Please draw the top cover of a small four-rotor drone. Take z from its joint with the lower body; rotor axes stand at (±69, ±69) from the centre.

At each rotor a drive carrier has two lugs with their tops at z 0, 12.5 mm inboard of the axis and 9.2 mm either side; the cover must clamp them, with screws from below. The carrier's shaft tube, 6.1 mm across at its top, ends at z 12.7. A motor of 8.5 mm stands 12.6 mm inboard, up to z 15.5, with two 0.8 mm leads on its inboard side. It must be cooled by the propeller's wash and must not creep upward. Blades pass no lower than z 24 within 20 mm of the axis.

Four body posts end at z 7, 35 mm out along the arms. A guard at each tip brings a 4.6 mm boss down to z 2, 16 mm beyond the axis, and two 2 mm pegs at 11 mm radius, ±42 degrees. A slide switch, 8.6 mm wide, 3.6 mm deep and 3.6 mm high, lies in the tail with its centre at (0, 46.8, -1.4), y running to the rear; the cover must hold it down and back it against a finger's push from the rear. Volume is 100,000 a year.

The motors stand higher than a slim arm, so the cover gets a tower over each one and the arm stays low round it; toward the centre the body rises to z 17.3. It is injection moulded in ABS with 0.9 mm walls, and draws straight off the joint.

A tower is 12 mm across at the top and ends at z 18.3, more than 5 mm under the blades. Its axis lies 0.6 mm inboard of the motor's, which leaves room for the leads on that side. Two slots of 1.8 mm run down its inboard side and two more lie in its roof. They let the wash in and are open upward, so the mould needs no side action. A rib 0.4 mm above the can stops the motor from creeping out.

A 6.4 mm hole centres the shaft tube. Bosses of 3.8 mm come down to z 0 on the carrier's lugs and take the screws in 1.35 mm pilots, 5.3 mm deep. Each tip has a socket for the guard's boss and two holes for its pegs. In the tail, two ribs end 0.2 mm above the switch and hold it down; two hooks reach down to z -3.4, 0.1 mm in front of it, and take the finger's push.

The model, in build123d:

```python
"""Upper shell."""

import math
from functools import cache
from build123d import *

ROTOR_XY = 69
ARM = ROTOR_XY * math.sqrt(2)
ARM_ANGLES = (225, 315, 45, 135)  # front left, front right, rear right, rear left
WALL = 0.9
DRAFT = 2
FINE_DRAFT = 0.6  # bosses, ribs and bores
PLAY = 0.2
LEAD_IN = 0.3
POD_R, POD_TOP, POD_DEPTH = 16, 7.5, 13
STATIONS = (0, 30, 55, 76, 87, ARM)
RIDGE = (17.3, 15.6, 11.3, 7.8, POD_TOP, POD_TOP)
KEEL = (19.5, 19.9, 16, 12, POD_DEPTH, POD_DEPTH)
RIDGE_FULLNESS = (0.7, 0.66, 0.58, 0.68, 0.8, 0.8)  # 0.55 is an ellipse, 1 nearly square
TAIL_FULLNESS = (0.56, 0.54, *RIDGE_FULLNESS[2:])  # the back falls away toward the tail
KEEL_FULLNESS = (0.72, 0.92, 0.8, 0.78, 0.88, 0.92)
NOSE, WAIST = 40, 34
TAIL = 50
NECK = ((77, 12), (87, 13.5), (ARM, POD_R))  # seam line as (s, t)
NOSE_FLANK = ((NOSE / math.sqrt(2),) * 2, (43, 18.5), (60, 13.8), *NECK)
WAIST_FLANK = ((WAIST / math.sqrt(2),) * 2, (39, 16), (58, 13), *NECK)
TAIL_FLANK = ((TAIL / math.sqrt(2),) * 2, (47.5, 24.5), (62, 16), *NECK)
MODULE = 0.35
PINION_TEETH = 9
GEAR_TEETH = 63
CENTRES = MODULE * (PINION_TEETH + GEAR_TEETH) / 2
MOTOR_LENGTH = 20
MOTOR_Z = -4.5
SHAFT_TUBE_D = 6.2
EAR_S = -12.5
EAR_T = 9.2
MOTOR_RIB = 3.6
MOTOR_RIB_GAP = 0.4
TOWER_S, TOWER_D, TOWER_TOP, TOWER_EDGE = -13.2, 12, 18.3, 1.6
BRIDGE_D, BRIDGE_TOP, BRIDGE_CHAMFER = 10.4, 12.4, 1
TOWER_SLOT, TOWER_SLOT_ANGLE, TOWER_SLOT_SILL = 1.8, 135, 9.5  # two run down the tower's inner side
TOWER_SLOT_R, ROOF_SLOT_R = (1.9, 8), (1.7, 4.3)  # and two more lie in its roof
SCREW_CLEAR = 1.9
SCREW_PILOT = 1.35
POST_D, BOSS_D = 5.2, 3.8
CENTRE_POST_S, CENTRE_POST_TOP = 35, 7
EAR_PILOT_DEPTH = 5.3
CENTRE_PILOT_DEPTH = 6
LUG_D = 5.6
LUG_TOP = 2
RAMP = (0.7, 1.6)  # lead-in of tabs, stops and hooks: across, along
GUARD_BOSS_D = 4.6
GUARD_PEG_D, GUARD_PEG_R, GUARD_PEG_ANGLE, GUARD_PEG_END = 2, 11, 42, 4
SWITCH = (8.6, 3.6, 3.6)
SWITCH_Y = TAIL - 3.2
SWITCH_Z = -1.4
HOOK_X, HOOK_DEEP, HOOK_END = 3.4, 4.5, -3.4  # two ribs of the upper shell reach down behind the switch


def on_arm(angle, s=ARM, t=0, z=0):
    return Rot(0, 0, angle) * Pos(s, t, z)


def tan(degrees):
    return math.tan(math.radians(degrees))


def rates(values):
    """Slopes of a fair curve through evenly spaced values, which never overshoots them."""
    steps = [b - a for a, b in zip(values, values[1:])]
    return [steps[0], *(2 * a * b / (a + b) if a * b > 0 else 0 for a, b in zip(steps, steps[1:])), steps[-1]]


def ribs(flank, side, inset):
    """The four control points of each rib of a flank, above (side 1) or below (-1) the seam, inset from the outside."""
    heights, fullness = (RIDGE, TAIL_FULLNESS if flank == TAIL_FLANK else RIDGE_FULLNESS) if side > 0 else (KEEL, KEEL_FULLNESS)
    slopes = [0, *(dh / ds for dh, ds in zip(rates(heights)[1:], rates(STATIONS)[1:]))]
    runs = [Vector(1, -1), *(Vector(ds, dt) for ds, dt in list(zip(*(rates(v) for v in zip(*flank))))[1:-1]), Vector(1, 0)]
    result = []
    for s, high, full, slope, edge, run in zip(STATIONS, heights, fullness, slopes, flank, runs):
        inward = Vector(run.Y, -run.X).normalized()
        high -= inset * math.hypot(1, slope)
        foot = Vector(edge) + inward * inset
        reach = (foot - Vector(s, 0)) * full
        crown = Vector(s, 0, side * high)
        shoulder = crown + reach + Vector(0, 0, side * slope * reach.X)
        cheek = foot + inward * (full * high * tan(DRAFT)) + Vector(0, 0, side * full * high)
        result.append((crown, shoulder, cheek, foot))
    return result


def flank_faces(flank, side, inset):
    """A fair surface through the ribs, square to the mirror plane at its root and tangent to the pod at its end."""
    net = ribs(flank, side, inset)
    lines = [[Vector(v) for v in zip(*(rates(c) for c in zip(*line)))] for line in zip(*net)]
    ways = [list(way) for way in zip(*lines)]
    root, across = net[0], Vector(1, -1).normalized()
    skew = ways[0][0].X / math.sqrt(2) / (3 * (root[1] - root[0]).length)
    ways[0] = [across * way.dot(across) + (root[min(k + 1, 3)] - root[k]) * (skew * (3 - k)) for k, way in enumerate(ways[0])]
    ways[0][0] = Vector(STATIONS[1], 0, 0)
    ways[-1] = [Vector(way.X, 0, 0) for way in ways[-1]]
    return [Face.make_bezier_surface([list(a), [p + w / 3 for p, w in zip(a, u)], [p - w / 3 for p, w in zip(b, v)], list(b)])
            for a, b, u, v in zip(net, net[1:], ways, ways[1:])]


@cache
def skin(side, inset=0.0):
    """The X-shaped body above or below the seam, as one solid."""
    pod_axis = Axis((ARM, 0, 0), (0, 0, -1))
    pod_end = Face.revolve(Edge.make_bezier(*ribs(WAIST_FLANK, side, inset)[-1]), 180, pod_axis)
    flanks = ((NOSE_FLANK, WAIST_FLANK), (WAIST_FLANK, NOSE_FLANK), (TAIL_FLANK, WAIST_FLANK), (WAIST_FLANK, TAIL_FLANK))
    faces = []
    for angle, (left, right) in zip(ARM_ANGLES, flanks):
        arm = [pod_end, *flank_faces(left, side, inset), *(f.mirror(Plane.XZ) for f in flank_faces(right, side, inset))]
        faces += [f.rotate(Axis.Z, angle) for f in arm]
    rim = [e for e in Shell(faces).edges() if abs(e.position_at(0.5).Z) < 1e-6]
    return Solid(Shell([*faces, Face(Wire(rim))])).fix()


def cone(d, z0, z1, draft=FINE_DRAFT, mode=Mode.ADD):
    """A round feature, d across at z0, that narrows toward z1 by its draft."""
    r0, r1 = d / 2, d / 2 - abs(z1 - z0) * tan(draft)
    plane = Plane((0, 0, z0), z_dir=(0, 0, z1 - z0))
    add(Solid.make_cone(r0, r1, abs(z1 - z0), plane) if draft else Solid.make_cylinder(r0, abs(z1 - z0), plane), mode=mode)


def outline(width, length, radius=0.0, at=(0, 0, 0)):
    """A rounded rectangle; with a radius of half its width, a slot."""
    with BuildSketch(mode=Mode.PRIVATE) as sketch:
        if 2 * radius >= min(width, length) - 1e-6:
            SlotOverall(max(width, length), min(width, length), rotation=90 * (length > width))
        elif radius:
            RectangleRounded(width, length, radius)
        else:
            Rectangle(width, length)
    return sketch.sketch_local.face().translate(at)


def block(width, length, z0, z1, radius=0.0, draft=FINE_DRAFT, mode=Mode.ADD):
    """A rib, pad or pocket, width x length at z0, that narrows toward z1 by its draft."""
    face = (Plane((0, 0, z0), x_dir=(1, 0, 0), z_dir=(0, 0, z1 - z0)) * outline(width, length, radius))
    way = Vector(0, 0, z1 - z0)
    add(Solid.extrude_taper(face, way, draft) if draft else Solid.extrude(face, way), mode=mode)


def ramped(width, thick, z0, z1):
    """A tab, stop or hook from its root at z0 to its tip at z1. Its +y face lies at y = 0 and leans back at the tip as a lead-in."""
    knee = z1 - math.copysign(RAMP[1], z1 - z0)
    sections = []
    for z, back in ((z0, 0), (knee, 0), (z1, RAMP[0])):
        draft = 2 * (z - knee) / math.copysign(1, z0 - z1) * tan(FINE_DRAFT)
        sections.append(outline(width + draft, thick + draft - back, 0, (0, -(thick + back) / 2, z)).outer_wire())
    add(Solid.make_loft(sections, ruled=True))


def arms(s=ARM, t=0):
    """The same place on all four arms; with t, on both sides of each."""
    return Locations(*(on_arm(angle, s, side * t) for angle in ARM_ANGLES for side in ((-1, 1) if t else (1,))))


def pod_polar(radius, angle):
    return ARM + radius * math.cos(math.radians(angle)), radius * math.sin(math.radians(angle))


@cache
def tower(inset=0.0):
    """The motor's tower with its bridge to the shaft, about the rotor axis."""
    with BuildPart() as part:
        with Locations((TOWER_S, 0)):
            cone(TOWER_D - 2 * inset, TOWER_TOP - inset, 4 - inset, -DRAFT)
        fillet(part.edges().group_by(Axis.Z)[-1], TOWER_EDGE - inset)
        with BuildPart() as bridge:
            with Locations((TOWER_S / 2, 0)):
                block(BRIDGE_D - TOWER_S - 2 * inset + 0.8, BRIDGE_D - 2 * inset + 0.8, 4.5 - inset, BRIDGE_TOP - inset, BRIDGE_D, 2 * DRAFT)
            chamfer(bridge.edges().group_by(Axis.Z)[-1], BRIDGE_CHAMFER - 0.6 * inset)
    return part.part


@cache
def tower_slots():
    """Where the cooling air enters the four towers."""
    with BuildPart() as part:
        for (inner, outer), angle, sill in ((TOWER_SLOT_R, TOWER_SLOT_ANGLE, TOWER_SLOT_SILL), (ROOF_SLOT_R, 180 - TOWER_SLOT_ANGLE, TOWER_TOP - WALL - 0.3)):
            with arms(ARM + TOWER_S), Locations(Rot(0, 0, angle), Rot(0, 0, -angle)), Locations(((inner + outer) / 2, 0)):
                block(outer - inner, TOWER_SLOT, sill, TOWER_TOP + 1, TOWER_SLOT, -FINE_DRAFT)
    return part.part


@cache
def make_upper_shell():
    outside, inside, cap, cap_room, slots = skin(1), skin(1, WALL), tower(), tower(WALL), tower_slots()
    with BuildPart() as hooks:  # take a finger's push on the switch
        with Locations(*((side * HOOK_X, SWITCH_Y - SWITCH[1] / 2 - PLAY / 2) for side in (-1, 1))):
            ramped(WALL, HOOK_DEEP, RIDGE[0], HOOK_END)
    with BuildPart() as hanging:  # what reaches below the seam
        add(hooks.part)
        split(bisect_by=Plane.XY, keep=Keep.BOTTOM)
    with BuildPart() as bosses:
        with arms(ARM + EAR_S, EAR_T):  # clamp the carriers
            cone(BOSS_D, 0, POD_TOP + 2, -FINE_DRAFT)
        with arms(ARM + EAR_S, EAR_T + POST_D / 2):
            block(POST_D / 2, POST_D / 2 + 1, 0, POD_TOP, 0, -FINE_DRAFT)
        with arms(CENTRE_POST_S):
            cone(BOSS_D, CENTRE_POST_TOP, RIDGE[0], -FINE_DRAFT)
        with arms(ARM + POD_R):  # back the guards' sockets
            cone(GUARD_BOSS_D + 2 * WALL + 0.4, 0, POD_TOP, -FINE_DRAFT)
        with arms(ARM - CENTRES + MOTOR_RIB):  # keep the motors from creeping out of mesh
            block(MOTOR_RIB, WALL, MOTOR_Z + MOTOR_LENGTH + MOTOR_RIB_GAP, TOWER_TOP, 0, -FINE_DRAFT)
        with Locations((-HOOK_X, SWITCH_Y), (HOOK_X, SWITCH_Y)):  # hold the switch down
            block(WALL - 0.1, SWITCH[1] + 4, SWITCH_Z + SWITCH[2] / 2 + PLAY, RIDGE[0], 0, -FINE_DRAFT)
        add(hooks.part)
    with BuildPart() as holes:
        with arms(ARM + POD_R):
            cone(GUARD_BOSS_D + 0.2, LUG_TOP, POD_TOP + 2, -DRAFT)
            cone(SCREW_CLEAR, -1, LUG_TOP + 1, 0)
        with arms():  # centres the carrier's shaft tube
            cone(SHAFT_TUBE_D + PLAY, BRIDGE_TOP - 2, BRIDGE_TOP + 1, 0)
            cone(SHAFT_TUBE_D + PLAY + 2 * LEAD_IN + 0.2, BRIDGE_TOP - WALL - 0.1, BRIDGE_TOP, 45)
        with arms(*pod_polar(GUARD_PEG_R, GUARD_PEG_ANGLE)):
            cone(GUARD_PEG_D + PLAY, GUARD_PEG_END, POD_TOP + 1, 0)
        with arms(ARM + EAR_S, EAR_T):
            cone(SCREW_PILOT, 0, EAR_PILOT_DEPTH, 0)
        with arms(CENTRE_POST_S):
            cone(SCREW_PILOT, CENTRE_POST_TOP, CENTRE_POST_TOP + CENTRE_PILOT_DEPTH, 0)
    with BuildPart() as room:
        add([inside, *(place * cap_room for place in arms())])
        add(bosses.part, mode=Mode.SUBTRACT)
    with BuildPart() as towers:
        with arms():
            add(cap)
        with arms(ARM + POD_R):
            cone(LUG_D, 0, LUG_TOP, DRAFT)
    with BuildPart() as shell:
        add([outside, towers.part, hanging.part])
        add([room.part, holes.part, slots], mode=Mode.SUBTRACT)
    return shell.part


result = make_upper_shell()
```
